A curved cabinet door of 3 mm sheet needs its top edge stiffened, and it must stop after 105° of swing. Each cabinet has a left and a right door, so 80 are needed a year.

Positions for the right door, as radius and angle from the cabinet's vertical axis:
- Door sheet: inner radius 622 mm, from 3.7° to 89.3°.
- A box tube along the leading edge ends just below, at radius 602 to 622 mm, from 3.7° to 7.4°.
- Hinge axis: 631.2 mm at 89.5°.
- Fixed stop pin, 12 mm across: 584 mm at 83.1°, which is 82 mm from the hinge axis.
- A fixed strip beyond the hinge has its inner face at 620 mm.
- Load: a 100 N push at the free edge, 850 mm from the hinge.

One laser-cut piece of 5 mm S235 does both jobs, so the stop needs no bracket. The rib is 28 mm wide and follows the sheet from 4.2° to 88.8°. It covers nearly all of the tube's end, so the two can be welded together.

Past the hinge it grows into a horn. A round web of 72 mm radius about the hinge axis passes the stop pin with 4 mm to spare. A lug 20 mm wide reaches out to 92 mm, and its edge lands on the pin at 105°. The push becomes 100 × 850 / 82 = 1.04 kN there. With 10 mm of lever to the web, the lug sees about 31 MPa.

The horn is trimmed at 614 mm radius, 6 mm inside the fixed strip. The part is flat, so turned over it suits the left door.

The model, in CadQuery:

```python
"""Door top rib."""

import math
import cadquery as cq

R = 625
PLATE = 5  # floor, ribs, sill and rim
HINGE_A = 89.5
JOINT_A = 0.2  # half the gap at a hinge or panel joint
DOOR_T = 3
DOOR_RIB_A0, DOOR_RIB_W = 4.2, 28  # ribs along each round door's top and bottom
DOOR_SWING, HORN_R, HORN_LUG, HORN_LIMIT = 105, 72, (92, 20), 614  # the top rib's horn lands on a pin
DOOR_STOP_A = 142
DOOR_STOP_D = 12
HINGE_H = 6
HINGE_ARM = 14
HINGE_R = math.hypot(HINGE_ARM, R + HINGE_H)


def sin(a):
    return math.sin(math.radians(a))


def cos(a):
    return math.cos(math.radians(a))


def polar(r, a):
    return (r * sin(a), -r * cos(a))


def band(a0, a1, z0, z1, t, r):
    """Sheet rolled to the front's curve."""
    mid = (a0 + a1) / 2
    return (
        cq.Workplane("XY", origin=(0, 0, z0))
        .moveTo(*polar(r - t, a0))
        .lineTo(*polar(r, a0))
        .threePointArc(polar(r, mid), polar(r, a1))
        .lineTo(*polar(r - t, a1))
        .threePointArc(polar(r - t, mid), polar(r - t, a0))
        .close()
        .extrude(z1 - z0)
    )


def about_hinge(hinge_a, turn):
    a = hinge_a + turn
    return cq.Plane(origin=(*polar(HINGE_R, hinge_a), 0), xDir=(cos(a), sin(a), 0), normal=(0, 0, 1))


reach, width = HORN_LUG
horn = about_hinge(HINGE_A, DOOR_STOP_A - DOOR_SWING)
lug = (
    cq.Workplane(horn)
    .center(reach / 2, -(width + DOOR_STOP_D) / 2)
    .rect(reach, width)
    .extrude(PLATE)
    .edges("|Z")
    .fillet(3)
)

result = (
    cq.Workplane(horn)
    .circle(HORN_R)
    .extrude(PLATE)
    .union(lug)
    .intersect(cq.Workplane("XY").circle(HORN_LIMIT).extrude(PLATE))
    .union(band(DOOR_RIB_A0, HINGE_A - JOINT_A - 0.5, 0, PLATE, DOOR_RIB_W, R - DOOR_T))
)
```
